At a robot's elbow, the screws that hold the arm to its reducer are reached through a round opening in the arm's outer side. Once they are tight, the opening is closed with this part.

- Datum: elbow axis.
- Opening: 62 mm diameter in a flat machined face.
- M4 threads: four on a 71 mm circle, at 45° to the arm. Their button heads are 7.6 mm across.
- Gasket between face and part, 0.8 mm when squeezed.
- A neighbouring cover begins 59 mm from the axis.
- No load but the gasket's pressure and an occasional knock.
- Dust and splashes, IP54; painted in the robot's colour.
- 300 a year.

Hardly anything loads this cover, so a flat disc is enough, laser cut and painted. I use 5052 aluminium sheet, because a scratch through the paint does not rust where water splashes.

The diameter is 84 mm. That gives a sealing band 11 mm wide round the 62 mm opening, covers the screw heads with 2.7 mm to spare, and stays 17 mm clear of the next cover.

The four 4.5 mm holes have 4.25 mm of metal to the edge. The screws stand only about 50 mm apart, so a 1.9 mm sheet presses the gasket evenly enough without a rim or ribs.

CAD program (CadQuery, mm):

```python
"""Elbow hub cover."""

import cadquery as cq

THIN = 1.9
THREADS = {4: 4.5}  # clearance hole diameters
HUB_COVER = 84
BOLT_CIRCLE = 71

cover = (
    cq.Workplane("XY")
    .circle(HUB_COVER / 2)
    .extrude(THIN)
    .faces(">Z")
    .workplane()
    .polarArray(BOLT_CIRCLE / 2, 45, 360, 4)
    .hole(THREADS[4])
)

result = cover
```
